We want owners to change mower blades without tools. Your part is what keeps three swinging blades from dropping off their pins, and comes off by hand.

Heights are below the blade disc's underside. Three pins stand on a 73 mm radius, 120° apart. Each is 7 mm thick, but 5.6 mm between 1.3 and 3.9 mm, with a 7 mm tip down to 5.9 mm. The blades take up the space to 1.2 mm and must swing freely. The disc also has two springy tongues, opposite each other and 90° round from one of the pins. Each carries a square tooth, 10 mm long and 3.4 mm high, between 42 and 54 mm radius; a finger can push it up. Hub screws fill the middle out to 20 mm radius.

It spins at 3,350 rpm both ways, in wet grass, and a stone may hit its edge with 300 N. 30,000 a year.

Necked pins suggest a plate that twists on. It is a flat ring of PA6-GF30, 2.5 mm thick, 170 mm outside and 52 mm inside, so it clears the hub screws and turns a flat face to the grass.

Three keyholes go over the pins by 7.8 mm holes. A 20° turn brings slots of 5.9 mm into the necks. The blades then have 1.4 mm of room for their 0.7 mm.

At the end of the turn the disc's teeth drop 2 mm deep into windows. A window's edge blocks the way back, and the slot's end the way on. A 300 N blow at the rim puts about 11 MPa on the teeth. To open it, fingers push both teeth up through the windows and turn the plate; 20 mm of length makes room for that.

There are six windows, so the plate fits in any of its three positions. Everything is cut straight through, so the mould needs no slides.

CAD program (CadQuery, mm):

```python
"""Blade carrier. A flat twist-lock plate: its keyholes go over the pins and turn into their necks, until the disc's teeth drop into two of the windows, by which fingers turn it. z points up, and the disc's underside lies at z = 61.2."""

import math
import cadquery as cq


def polar(radius, degrees):
    return radius * math.cos(math.radians(degrees)), radius * math.sin(math.radians(degrees))


CUT_Z = 60
BLADES = 3
PIVOT_R = 73
PIVOT_D = 7
PIVOT_NECK = 5.6
LOCK_ANGLE = 20
LATCHES = (90, 270)
LATCH_R = (42, 54)
TOOTH_L = 10
WINDOWS = 6
WINDOW_L = 20
DISC_R = 88
CARRIER_T = 2.5
CARRIER_GAP = 0.2

CARRIER_TOP = CUT_Z - CARRIER_GAP
NECK_FOOT = CARRIER_TOP - CARRIER_T

base = cq.Workplane("XY", origin=(0, 0, NECK_FOOT))


def arc_slot(radius, start, end, width):
    """A curved slot with a round start; its straight end lies within the keyhole's round hole."""
    inner, outer, middle = radius - width / 2, radius + width / 2, (start + end) / 2
    x, y = polar(radius, start)
    dx, dy = polar(width / 2, start - 90)
    return (
        base.moveTo(*polar(inner, end))
        .threePointArc(polar(inner, middle), polar(inner, start))
        .threePointArc((x + dx, y + dy), polar(outer, start))
        .threePointArc(polar(outer, middle), polar(outer, end))
        .close()
        .extrude(CARRIER_T)
    )


keyhole = arc_slot(PIVOT_R, -0.3, LOCK_ANGLE, PIVOT_NECK + 0.3).union(
    base.moveTo(*polar(PIVOT_R, LOCK_ANGLE)).circle((PIVOT_D + 0.8) / 2).extrude(CARRIER_T)
)

edge = TOOTH_L / 2 + 0.05
window = (
    base.moveTo((LATCH_R[0] + LATCH_R[1]) / 2, edge - WINDOW_L / 2)
    .rect(LATCH_R[1] - LATCH_R[0] + 4, WINDOW_L)
    .extrude(CARRIER_T)
    .edges("|Z")
    .fillet(1.5)
)

carrier = base.circle(DISC_R - 3).circle(26).extrude(CARRIER_T)
for a in range(0, 360, 360 // BLADES):
    carrier = carrier.cut(keyhole.rotate((0, 0, 0), (0, 0, 1), a))
for k in range(WINDOWS):
    carrier = carrier.cut(window.rotate((0, 0, 0), (0, 0, 1), LATCHES[0] + 360 / WINDOWS * k))

result = carrier
```
